The rover's head needs a top that traps the solar panel and holds both wire terminals. 200,000 a year, used in direct sun.

Datum: the head's tilt axis; x across, y rearward, z up.

- Panel: board 40 × 45 × 1 mm, top at z 14.6, y -40.2 to 4.8. Its cells, 36 × 41 mm, are centred on it and raised; don't shade them.
- Lower shell: 42.8 mm wide, rim at z 14.6, front at y -40.2, rear at y 11. It carries the board from below. Its rear corners are notched for our terminals: from |x| 7.8 outward, y 4.7 to 13.3, down to z 10.3.
- Ears: 3.2 mm pegs at y -12.3, z 6.7 pin us to the shell from both sides.
- Terminals, one each side, on an axis along x at y 9, z 14.6: a 5 mm coil spring, 5.9 mm long when pressed, plus a 0.3 mm fork tag, pushing 2.4 N. A cap's pin, made for a 3.2 mm hole, enters from outside and runs through the spring to |x| 10; its tip is 2.9 mm.

Children slide the tags in by hand.

The top plate is 1.4 mm thick with a window of 36.4 × 41.4 mm. It clears the raised cells by 0.2 mm and laps the board's edge by 1.8 mm all round, so the panel is trapped without glue. Cheeks 1.3 mm thick at the top, which draft thins to 1.0 mm lower down, hang outside the shell, where the ear pegs pin them.

Each terminal is a pair of barrels, 8.2 mm in diameter, with a 6.2 mm gap for the spring and tag. The outer barrel grips the cap's pin and the inner one guides its tip, so a pull on the wire, which drags the spring sideways, meets a pin held at both ends. The spring's own push runs along the pin, into the barrels' faces. The barrels' facing edges slope, which leads a tag under the spring. Small ledges keep the coil in line until the pin is in.

ABS takes the push fits; it must be a UV-stabilised grade, since plain ABS turns brittle in the sun. The mould parts under the top plate, through the barrels' axis; slides core the barrels and ear holes, and shape the cheeks' outsides, whose raised rims would catch in a straight pull. The slides draw before the mould opens, because the steel over the ledges reaches round their cores. The brow has four ribs.

CAD program (CadQuery, mm):

```python
"""Head frame. The yellow top: window, ribbed brow, cheeks, and two pairs of terminal barrels."""

from math import cos, radians, sin, tan
import cadquery as cq

DRAFT = 0.7
HOLE = 3.2
LEAD_IN = 0.3
HEAD_HALF, HEAD_TOP, HEAD_SEAM, BROW_Y = 22.8, 16, 14.6, -43
SHELL_HALF = 21.4
SHELL_FRONT = -40.2
SHELL_REAR = 11
VISOR_Z = 12.5
PANEL_W = 40
PANEL_L = 45
PANEL_RIM = 2
PANEL_Y = SHELL_FRONT + PANEL_L / 2
EAR_Y = -12.3
EAR_Z = 6.7
EAR_D = 13.3
BARREL_Y = 9
BARREL_D = 8.2
CAP_TIP_D = 2.9
BARREL_START, SPRING_START, SPRING_END = 8, 13.6, 19.8
SPRING_D = 5
LEDGE_L, LEDGE_SPAN = 1.6, 90  # two ledges carry each spring in line with the cap's pin
CHEEK_RIM_W, CHEEK_RIM_H = 0.9, 0.3


def polar(radius, angle):
    return radius * cos(radians(angle)), radius * sin(radians(angle))


def sector(workplane, inner, outer, start, end):
    """A piece of a ring."""
    middle = (start + end) / 2
    return (
        workplane.moveTo(*polar(inner, start))
        .threePointArc(polar(inner, middle), polar(inner, end))
        .lineTo(*polar(outer, end))
        .threePointArc(polar(outer, middle), polar(outer, start))
        .close()
    )


def barrel_bore():
    """Grips a cap's pin in the outer barrel, and guides its tip in the inner one."""
    return (
        cq.Workplane("XY", origin=(0, BARREL_Y, HEAD_SEAM))
        .polyline([(BARREL_START, 0), (BARREL_START, CAP_TIP_D / 2 + 0.03), (SPRING_END, HOLE / 2),
                   (HEAD_HALF, HOLE / 2), (HEAD_HALF, 0)])
        .close()
        .revolve(360, (0, 0, 0), (1, 0, 0))
    )


cheek_in, skirt, r = SHELL_HALF + 0.1, SHELL_FRONT - 0.2, BARREL_D / 2
seam, coil, ledge = BARREL_START + 2.8, SPRING_D / 2, (LEDGE_L - 0.5) / 2
cheek = [(BROW_Y, HEAD_SEAM), (-41.3, 12.9), (-28.6, 11.3), (-27, 4.2), (-25.6, 3.5), (-9, 3.5), (-0.3, 4.8), (6.4, HEAD_SEAM)]

# cheeks, thinning downwards by the draft angle
lean = 12 * tan(radians(DRAFT))
drafted = (
    cq.Workplane("XZ")
    .polyline([(cheek_in, HEAD_SEAM), (HEAD_HALF, HEAD_SEAM), (HEAD_HALF - lean, HEAD_SEAM - 12), (cheek_in + lean, HEAD_SEAM - 12)])
    .close()
    .extrude(50, both=True)
)
cheeks = (
    cq.Workplane("YZ", origin=(cheek_in, 0, 0))
    .polyline(cheek)
    .close()
    .extrude(HEAD_HALF - cheek_in)
    .intersect(drafted)
)

# raised rim along each cheek's edge, from the brow to the ear
rim_plane = cq.Workplane("YZ", origin=(HEAD_HALF - 0.5, 0, 0))
rim_inside = rim_plane.polyline(cheek).close().offset2D(-CHEEK_RIM_W, "intersection").extrude(0.5 + CHEEK_RIM_H)
rim_extent = (
    cq.Workplane("XY")
    .box(0.5 + CHEEK_RIM_H, -BROW_Y, HEAD_SEAM, centered=False)
    .translate((HEAD_HALF - 0.5, EAR_Y - EAR_D / 2 + BROW_Y, -CHEEK_RIM_W - 0.1))
)
rim = (
    cq.Workplane("YZ", origin=(HEAD_HALF - 0.5, 0, 0))
    .polyline(cheek)
    .close()
    .extrude(0.5 + CHEEK_RIM_H)
    .cut(rim_inside)
    .intersect(rim_extent)
)
cheeks = cheeks.union(rim)

# top plate with its window
half = [(HEAD_HALF, BROW_Y), (HEAD_HALF, BARREL_Y), (SPRING_END + 0.2, BARREL_Y), (SPRING_END + 0.2, 5.6),
        (SPRING_START - 0.2, 5.6), (SPRING_START - 0.2, SHELL_REAR)]
window = (
    cq.Workplane("XY", origin=(0, PANEL_Y, HEAD_SEAM))
    .rect(PANEL_W - 2 * PANEL_RIM + 0.4, PANEL_L - 2 * PANEL_RIM + 0.4)
    .extrude(HEAD_TOP - HEAD_SEAM)
    .edges("|Z")
    .fillet(0.6)
)
frame = (
    cq.Workplane("XY", origin=(0, 0, HEAD_SEAM))
    .polyline(half + [(-x, y) for x, y in half[::-1]])
    .close()
    .extrude(HEAD_TOP - HEAD_SEAM)
    .faces(">Z")
    .edges()
    .fillet(LEAD_IN)
    .cut(window)
    .union(cheeks)
    .union(cheeks.mirror("YZ"))
)

visor = (
    cq.Workplane("XY")
    .box(2 * cheek_in + 0.4, 1, HEAD_SEAM - VISOR_Z, centered=(True, False, False))
    .translate((0, skirt - 1, VISOR_Z))
)
frame = frame.union(visor)

for x in (-15.4, -4, 4, 15.4):  # brow ribs, each with a toe under the skirt
    rib = (
        cq.Workplane("YZ", origin=(x, 0, 0))
        .polyline([(BROW_Y + 0.1, HEAD_SEAM), (BROW_Y + 0.9, VISOR_Z - 0.2), (skirt - 1.1, VISOR_Z - 0.3), (skirt - 0.9, VISOR_Z - 1),
                   (skirt - 0.1, VISOR_Z - 1), (skirt - 0.1, HEAD_SEAM)])
        .close()
        .extrude(0.5, both=True)
    )
    frame = frame.union(rib)

# barrels, the inner with a seam; their faces slope away to lead a tag under the spring
inner_barrel = (
    cq.Workplane("XY", origin=(0, BARREL_Y, HEAD_SEAM))
    .polyline([(BARREL_START, 1), (BARREL_START + 0.1, r - 1.3), (BARREL_START + 1.6, r), (seam - 0.2, r), (seam, r - 0.2), (seam + 0.2, r),
               (SPRING_START - 0.4, r), (SPRING_START, coil), (SPRING_START, 1)])
    .close()
    .revolve(360, (0, 0, 0), (1, 0, 0))
)
outer_barrel = (
    cq.Workplane("XY", origin=(0, BARREL_Y, HEAD_SEAM))
    .polyline([(SPRING_END, 1), (SPRING_END, coil), (SPRING_END + 0.4, r), (HEAD_HALF - 0.1, r), (HEAD_HALF, 1)])
    .close()
    .revolve(360, (0, 0, 0), (1, 0, 0))
)
for barrel in (inner_barrel, outer_barrel):
    frame = frame.union(barrel).union(barrel.mirror("YZ"))

for side in (1, -1):
    for x in (SPRING_START + ledge, SPRING_END - ledge):
        plane = cq.Workplane("YZ", origin=(side * x, BARREL_Y, HEAD_SEAM))
        profile = sector(plane, coil + 0.1, r - 0.2, 270 - LEDGE_SPAN / 2, 270 + LEDGE_SPAN / 2)
        frame = frame.union(profile.extrude(LEDGE_L - ledge, both=True))

ear_holes = cq.Workplane("YZ", origin=(0, EAR_Y, EAR_Z)).circle(HOLE / 2).extrude(HEAD_HALF, both=True)
bore = barrel_bore()
frame = frame.cut(ear_holes).cut(bore).cut(bore.mirror("YZ"))

result = frame
```
